This plate backs the keypad and display of an instrument head. Datum: panel centre, x right, v up the panel, depth back from the printed film's front (mm).

- Head: 261 wide inside; its floor meets the panel's foot at 16° off square, rising towards the rear of the plate.
- Side screws, M3: v -28 and 36, depth 36.
- Film: 0.5 thick, 108.5 high, glued over the whole front.
- Window: 46 × 56 at (-36,-1), glued to the film's back.
- Keypad tails: at x 62.5 and -95.5, v -34.5; the wider is 21.
- Six lamps: x -57, -36, -15, v ±42.
- Circuit board behind, on M3 standoffs 10 long: x -111, -73, 15, 111, v ±30.
- Finger load 10 N on a key, near x 62.5.
- 120 instruments a year.

Film and keypads are limp, so this plate gives them a firm back. It is 2 mm 5052, laser-cut and bent into a shallow channel 260.2 mm wide and 100 mm high, 0.4 mm a side less than the head. A 10 N press at x 62.5 bends it by about half a millimetre, before the openings are counted.

The side flanges run back to depth 45. They stiffen the ends and take press-in nuts for the side screws, so no screw shows on the front. Because the panel leans, the rear lower corners of the flanges would hit the head's floor: 45 × tan 16° = 12.9 mm. They are cut away by 13 mm there.

The window's opening is 0.2 mm larger all round than the window. Two 23 × 3 mm slots pass the tails, six 5 mm holes the lamps' light, and eight 4.2 mm holes take the standoffs. The film covers the front, so the metal is left bare.

The part in OpenSCAD (millimetres):

```openscad
// Panel plate, drawn lying face up: y is the brief's v, z = 0 is the film's front, and depth runs down, to -z.

$fn = 96;
eps = 0.1;

CLINCH_HOLE = 4.2;  // for self-clinching M3 nuts and standoffs
FIT = 0.4;  // a side, between folded sheets that nest: room for two coats of powder and the brake's scatter
WIDTH = 266;
HEAD_T = 2.5;
HEAD_HALF = WIDTH / 2 - HEAD_T - FIT;
FILM_T = 0.5;
PANEL_H = 100;
PANEL_T = 2;
PANEL_FLANGE = 45;
PANEL_SCREWS = [for (v = [-28, 36]) [v, -36]];  // up the panel and behind it
KEY_Y = -1.5;
KEYPAD_X = 62.5;
KEY_COLUMN_X = -95.5;
KEYPADS = [KEYPAD_X, KEY_COLUMN_X];  // middles
TAIL_SLOT = [23, 3];
TAIL_Y = KEY_Y - 33;
WINDOW_AT = [-36, -1];
WINDOW = [42, 52];
WINDOW_LAP = 2;
LAMPS = [for (y = [42, -42], x = [-57, -36, -15]) [x, y]];
DISPLAY_HOLES = [for (x = [-111, -73, 15, 111], y = [-30, 30]) [x, y]];

back = -PANEL_FLANGE;
knee = -FILM_T - 2 * PANEL_T;

// Upright section with its two top corners rounded.
module arch(half, bottom, top, r) {
    hull() {
        for (x = [r - half, half - r])
            translate([x, top - r]) circle(r);
        translate([-half, bottom]) square([2 * half, top - r - bottom]);
    }
}

// Section of the bent sheet: t is its thickness, r the inner radius.
module folded(t, r) {
    difference() {
        arch(HEAD_HALF, back, -FILM_T, r + t);
        arch(HEAD_HALF - t, back - eps, -FILM_T - t, r);
    }
}

module slot(size) {
    hull()
        for (side = [-1, 1])
            translate([side * (size[0] - size[1]) / 2, 0]) circle(d = size[1]);
}

module rounded_rectangle(size, r) {
    offset(r) square([size[0] - 2 * r, size[1] - 2 * r], center = true);
}

module face_openings() {
    for (x = KEYPADS)
        translate([x, TAIL_Y]) slot(TAIL_SLOT);
    translate(WINDOW_AT)
        rounded_rectangle([for (s = WINDOW) s + 2 * WINDOW_LAP + 0.4], 2);
    for (p = LAMPS)
        translate(p) circle(2.5);
    for (p = DISPLAY_HOLES)
        translate(p) circle(d = CLINCH_HOLE);
}

difference() {
    rotate([90, 0, 0])
        linear_extrude(PANEL_H, center = true)
            folded(PANEL_T, PANEL_T);

    // the flanges clear the head's floor
    rotate([90, 0, 90])
        linear_extrude(2 * (HEAD_HALF + eps), center = true)
            polygon([
                [-PANEL_H / 2, knee],
                [-PANEL_H / 2 - eps, knee],
                [-PANEL_H / 2 - eps, back - eps],
                [13 - PANEL_H / 2, back - eps],
                [13 - PANEL_H / 2, back]
            ]);

    translate([0, 0, knee])
        linear_extrude(-knee)
            face_openings();

    for (p = PANEL_SCREWS)
        translate([-WIDTH / 2, p[0], p[1]])
            rotate([0, 90, 0])
                cylinder(d = CLINCH_HOLE, h = WIDTH);
}
```
